A motor's front bearing fixes the shaft lengthwise, so its outer ring must be held hard against a shoulder and must not creep when the aluminium seat is warm. The ring is 52 mm outside and 43.4 mm inside at its face; it stands 0.03 to 0.25 mm proud of the hub round it. About the same axis the hub has four M3 threads on a 29.5 mm radius, 90 degrees apart. Thrust on the shaft can press the ring away from its shoulder with 300 N. From the ring's face there is 6.5 mm of room for everything, and the bearing's seal and inner ring must stay free. Build rate: 6,000 a year.

A flat washer with four screws does this, and a compound die blanks and pierces it in one stroke from DC01. It is zinc plated.

The bore is 45 mm, wider than the ring's 43.4 mm, so the plate touches only the outer ring, over a band about 3.5 mm wide. The outside is 71 mm, which leaves 4.3 mm of metal beyond the 3.4 mm screw holes.

Because the ring stands proud, the plate always bears on it before it meets the hub, and the screws bend it slightly. Nothing holds its inner edge down, so it dishes, and the bending runs round the plate. With 0.5 kN per screw and a lever of 3.8 mm, that is 4 x 500 x 3.8 / 2π = 1,210 N mm. Across a screw hole 9.6 mm of width is left, and 2.5 mm of thickness stands at 6 x 1,210 / (9.6 x 2.5²) = 121 MPa, under the 140 MPa at which the softest DC01 yields. At 1 mm it would yield. At 1 kN per screw the stress would be 242 MPa and the plate could take a set, so the screws are tightened to only about 0.3 N m. Their clamping force, 2 kN in all, far exceeds the 300 N thrust, and plate and M3 heads together take 5.5 mm of the room.

The model, in OpenSCAD:

```openscad
// Bearing plate. Clamps the locating bearing's outer ring against its shoulder, so that it neither floats nor creeps.

$fn = 96;

FRONT_SHOULDER_D = 45;
CLAMP_D = 71;
CLAMP_T = 2.5;
CLAMP_SCREW_R = 29.5;
FRONT_RIBS = [for (i = [0:7]) 20 + 45 * i];
M3_CLEAR = 3.4;

function polar(r, angle) = [r * cos(angle), r * sin(angle)];

CLAMP_SCREWS = [for (i = [0:2:len(FRONT_RIBS) - 1]) polar(CLAMP_SCREW_R, FRONT_RIBS[i])];

linear_extrude(height = CLAMP_T)
    difference() {
        circle(d = CLAMP_D);
        circle(d = FRONT_SHOULDER_D);
        for (p = CLAMP_SCREWS)
            translate(p) circle(d = M3_CLEAR);
    }
```
